Inside a robot's base, a 16 mm bundle of wires has to rise exactly on the turning axis, because above this point it twists by ±170°. A bought loop clamp grips it; you design what holds the clamp.

Take the axis as x = 0, y = 0, and heights from the floor. The clamp's foot lies against an upright face at x = 9.5, and its M5 screw is at y = −16, height 60. Below is a steel floor plate with its top at 12, with two holes for M5 at x = 28, y = −18 and y = 2. A circuit board begins at y = 28. Allow for a 50 N tug at the clamp while the harness is drawn in. The space is dry but can see some condensation. Quantity: 1,500 a year.

One fold does this job: an upright to carry the clamp and a foot to stand on the floor plate. I laser-cut it from 3 mm S235, bend it once through 90° and zinc-plate it against condensation.

The upright's outer face is at x = 9.5, so the clamp puts the bundle on the axis. The foot turns away from the wires and reaches x = 39, which leaves room for nuts on the two M5 screws. The upright ends at height 68, 8 mm above the clamp's screw.

The part is 38 mm wide, from y = −27 to 11, well clear of the board. A 50 N tug acts 48 mm above the floor plate and gives 50 × 48 / (38 × 3² / 6) = 42 MPa at the fold, far below yield. All three holes are 5.5 mm, and the corners are rounded 4 mm so that they don't cut wires.

The part in CadQuery (millimetres):

```python
"""Clip bracket."""

import math
import cadquery as cq


def setback(t, angle=90):
    """From a bend's line to the corner of its outer faces; the inner radius is one thickness."""
    return 2 * t * math.tan(math.radians(angle / 2)) - math.radians(angle) * t * (1 + BEND_K) / 2


CLEARANCE = {3: 3.4, 4: 4.5, 5: 5.5, 6: 6.6, 8: 9, 10: 11, 12: 13.5}
BEND_K = 0.38
BUNDLES = {"J1": 16, "J4": 7.5}  # across the wires that pass each hollow axis
CLIP_BAND = 1.5
CLIP_REACH = 8
FLOOR_LEVEL = 12
CLIP_BRACKET_X, CLIP_BRACKET_FOLD = BUNDLES["J1"] / 2 + CLIP_BAND, FLOOR_LEVEL + setback(3)
CLIP_BRACKET_SCREWS = [(28, -18), (28, 2)]
BASE_CLIP_HOLE = (-BUNDLES["J1"] / 2 - CLIP_REACH, 60)

t = 3
y0, y1, top = -27, 11, 68
bend_x, bend_z = CLIP_BRACKET_X + 2 * t, FLOOR_LEVEL + 2 * t
flange_end = CLIP_BRACKET_X + setback(t) + CLIP_BRACKET_FOLD + 12  # the blank reaches 12 below zero

# the bent sheet, with its corners rounded
bracket = (
    cq.Workplane("XZ", origin=(0, y1, 0))
    .moveTo(CLIP_BRACKET_X, top)
    .lineTo(CLIP_BRACKET_X, bend_z)
    .tangentArcPoint((bend_x, FLOOR_LEVEL), relative=False)
    .lineTo(flange_end, FLOOR_LEVEL)
    .lineTo(flange_end, FLOOR_LEVEL + t)
    .lineTo(bend_x, FLOOR_LEVEL + t)
    .tangentArcPoint((CLIP_BRACKET_X + t, bend_z), relative=False)
    .lineTo(CLIP_BRACKET_X + t, top)
    .close()
    .extrude(y1 - y0)
    .edges("(|X and >Z) or (|Z and >X)")
    .fillet(4)
)

# clearance holes
screw_holes = (
    cq.Workplane("XY", origin=(0, 0, FLOOR_LEVEL))
    .pushPoints(CLIP_BRACKET_SCREWS)
    .circle(CLEARANCE[5] / 2)
    .extrude(t)
)
clip_hole = (
    cq.Workplane("YZ", origin=(CLIP_BRACKET_X, 0, 0))
    .pushPoints([BASE_CLIP_HOLE])
    .circle(CLEARANCE[5] / 2)
    .extrude(t)
)

result = bracket.cut(screw_holes).cut(clip_hole)
```
